A crank and rod swing the head of a ball launcher from side to side. This part turns the rod's push into rotation of the head's plastic gimbal.

Datum: the swing axis, at this part's underside; mm.

- Gimbal: a square journal end, 7.2 across its flats with 0.7 chamfers, 4.8 high, each face leaning in 1.5° toward the top. There must be no play on it.
- Rod: held by an M3 screw 20 from the axis, in line with one flat's normal. The rod's spacer stands at height 3.5.
- Swing: 15° each way, up to 30 times a minute.
- Force: up to 80 N across the arm at mid swing, when the motor's clutch slips.
- Room: a wall 6.7 from the axis, and a boss crossing 5.5 above the underside.
- 20,000 a year.

No play on a tapered square means a press fit on a matching taper. Cutting such a hole in steel needs a broach or a wire; a die-casting core leaves it ready made. So the lever is die-cast zinc, and only the M3 eye is drilled and tapped afterwards.

The square hole is 0.06 mm smaller than the journal across the flats, with the same 1.5° lean, and a small lead-in starts it straight.

The hub is 12.6 mm across, which leaves 0.4 mm to the wall, and it is as high as the square, 4.8 mm, to use all of its grip under the boss.

The arm is 8 mm wide and 3.5 thick, so the rod's spacer stands at the right height. At the hub's edge, 80 N x 13.7 mm is 1.1 N m. On 3.5 x 8² / 6 = 37 mm³ that makes 30 MPa, low for zinc even with constant reversal. Toward the ends of the swing crank and rod come into line, so the clutch no longer limits a push on the head, and the arm can be loaded harder. With zinc's yield at about 200 MPa, it takes 200 x 37 / 13.7 = 540 N to bend it for good. The gimbal's plastic square gives way long before: at a shear yield of about 35 MPa it takes 0.2 x 7.2³ x 35 = 2.6 N m, which is 130 N at the rod. So a hard push at the ends of the swing spoils the gimbal's square and its fit, and a thicker arm wouldn't help.

CAD program (build123d, mm):

```python
"""Sweep lever."""

from functools import cache
from math import radians, tan
from build123d import *

DRAFT = 0.6
SQUARE = 7.2
SQUARE_H = 4.8
SQUARE_DRAFT = 1.5
LEVER_R = 20
ARM = 3.5
LEVER_HUB = 12.6


def slope(angle):
    return tan(radians(angle))


def level(z):
    return Plane.XY.offset(z)


def link(length, width):
    with BuildSketch() as sketch:
        with Locations((length / 2, 0)):
            SlotCenterToCenter(length, width)
    return sketch.sketch


def drafted(sketch, plane, height, draft=DRAFT):
    """The sketch, laid on a plane and extruded (backward if height is negative), narrowing as it goes."""
    solid = Solid.extrude(sketch.face(), (0, 0, height))
    if draft:
        solid = solid.draft(solid.faces().sort_by(Axis.Z)[1:-1], Plane.XY, draft if height > 0 else -draft)
    return solid.moved(plane.location)


def raise_from(sketch, plane, height, draft=DRAFT, mode=Mode.ADD):
    add(drafted(sketch, plane, height, draft), mode=mode)


def sink_from(sketch, plane, depth, draft=DRAFT):
    raise_from(sketch, plane, depth, draft, Mode.SUBTRACT)


def cones(spots, d, plane, height, draft):
    way = plane.z_dir * (1 if height > 0 else -1)
    feet = [Plane(plane.from_local_coords(spot), x_dir=plane.x_dir, z_dir=way) for spot in spots]
    return [Solid.make_cone(d / 2, d / 2 - abs(height) * slope(draft), abs(height), f) if draft else Solid.make_cylinder(d / 2, abs(height), f) for f in feet]


def posts(spots, d, plane, height, draft=DRAFT, mode=Mode.ADD):
    """Round bosses, of diameter d where they stand on the plane."""
    add(cones(spots, d, plane, height, draft), mode=mode)


def holes(spots, d, plane, depth, draft=0):
    posts(spots, d, plane, depth, draft, Mode.SUBTRACT)


AXIS = [(0, 0)]
LEAD_IN = 0.3


def square(grow=0.0):
    """The end of the gimbal's upper journal, which carries and clocks the lever."""
    with BuildSketch() as sketch:
        Rectangle(SQUARE + 2 * grow, SQUARE + 2 * grow)
        chamfer(sketch.vertices(), 0.7)
    return sketch.sketch


@cache
def make_sweep_lever():
    """Pressed on the gimbal's square; a fixed screw boss stands over it. Around mid swing a push on the head slips the clutch in the gear motor, ahead of the crank, so the sweep keeps its middle. At the ends of the swing crank and rod stand in line, and the clutch can't slip."""
    with BuildPart() as part:
        raise_from(link(LEVER_R, 8), level(0), ARM, 1.5)
        posts(AXIS, LEVER_HUB, level(0), SQUARE_H, 1.5)
        sink_from(square(-0.03), level(0), SQUARE_H, SQUARE_DRAFT)
        sink_from(square(LEAD_IN), level(0), 0.5, 45)
        holes([(LEVER_R, 0)], 3, level(0), ARM)  # M3
    return part.part


result = make_sweep_lever()
```
